A servo reads its output angle with a potentiometer. This piece links the output gear to the potentiometer's shaft without play. Datum: the gear's axis, z 0 at the piece's lower end, z up; mm.

- Gear, from below: a bore 8.8 across up to z 1.0, then 4.4 across up to z 5.4. A hole 1.2 across and 0.9 deep, plus a drill point of 0.36, starts at z 1.0, at radius 3.4, facing one of the shaft's flats at neutral.
- Potentiometer shaft: 3 across, with two flats 1.5 apart from z -0.3 to 4.8, then a 0.3 bevel up to its end at z 5.1. It enters blind from below.
- A bearing's face lies at z -0.3.
- The shaft may stand slightly off centre, and the gear floats 0.2 along its axis.
- Turning the potentiometer takes up to 2 mN m, over 90° each way.
- 100,000 a year.

Any clearance on the flats would become an error in the servo's angle, so the shaft has to be gripped by a spring. Acetal gives the spring, slides well and moulds in one shot.

A disc 1 mm thick is pressed into the 8.8 mm bore, 0.1 mm tight. A 1.15 mm peg in the small hole sets its angle. Two jaws rise 3.8 mm from the disc. They are 3 mm wide, to use the full width of the flats, and 1.3 mm thick at the root, with round backs that follow the 4.4 mm bore.

The gap between them narrows from 1.6 mm to 1.34 mm, so the tips are 0.16 mm tight on the flats. I estimate 2 N at each jaw, enough for about 5 mN m when new. Acetal relaxes, so that margin over 2 mN m is needed and has to be tested.

A funnel through the disc, widening downward at 20° a side, finds the shaft at blind assembly.

CAD program (build123d, mm):

```python
"""Potentiometer drive. Drawn as moulded, with the jaws closer than the flats that they grip."""

import math
from build123d import *

DRAFT = 0.6
OUTER_LAND_D = 8.8
SEAT_LEAD = 0.3
POT_FLATS = 1.5
DRIVE_T = 1
DRIVE_PRESS = 0.1
DRIVE_SLOT_L = 3.3
DRIVE_LEAD = 20
JAW_L, JAW_W, JAW_D, JAW_ROOT_GAP, JAW_GRIP = 3.8, 3, 4.2, 1.6, 0.16  # as wide as the flats, with round backs that follow their bore
PEG_HOLE, PEG_PLAY, PEG_L, PEG_R = 1.2, 0.05, 0.9, 3.4
ON_BASE = (Align.CENTER, Align.CENTER, Align.MIN)


def drafted(plan, height, angle=DRAFT):
    """A level plan drawn up or down by height, narrowing as it goes by the mould's draft (widening, if that is negative)."""
    bodies = []
    for face in plan.faces():
        with BuildPart() as body:
            extrude(face, amount=abs(height), dir=(0, 0, math.copysign(1, height)))
            draft(body.faces().filter_by(Axis.Z, reverse=True), Plane(face.center(), z_dir=(0, 0, height)), angle)
        bodies.append(body.part)
    return bodies


def blade_way():
    """The way of the potentiometer's flatted shaft through its drive: a funnel in the disc, then the narrowing gap between the jaws."""
    closing = math.degrees(math.atan((JAW_ROOT_GAP - POT_FLATS + JAW_GRIP) / 2 / JAW_L))
    with BuildPart() as way:
        with BuildSketch(Plane.XY.offset(DRIVE_T)) as root:
            Rectangle(DRIVE_SLOT_L, JAW_ROOT_GAP)
        extrude(amount=JAW_L, taper=closing)
        add(drafted(root.sketch, -DRIVE_T, -DRIVE_LEAD))
    return way.part


with BuildPart() as drive:
    Cylinder((OUTER_LAND_D + DRIVE_PRESS) / 2, DRIVE_T, align=ON_BASE)
    chamfer(drive.edges().group_by(Axis.Z)[-1], SEAT_LEAD)
    with Locations((0, -PEG_R, DRIVE_T)):
        Cylinder((PEG_HOLE - PEG_PLAY) / 2, PEG_L, align=ON_BASE)
    chamfer(drive.edges().group_by(Axis.Z)[-1], SEAT_LEAD)
    with BuildSketch(Plane.XY.offset(DRIVE_T)):
        Rectangle(JAW_W, JAW_D)
        Circle(JAW_D / 2, mode=Mode.INTERSECT)
    extrude(amount=JAW_L, taper=2)
    add(blade_way(), mode=Mode.SUBTRACT)

result = drive.part
```
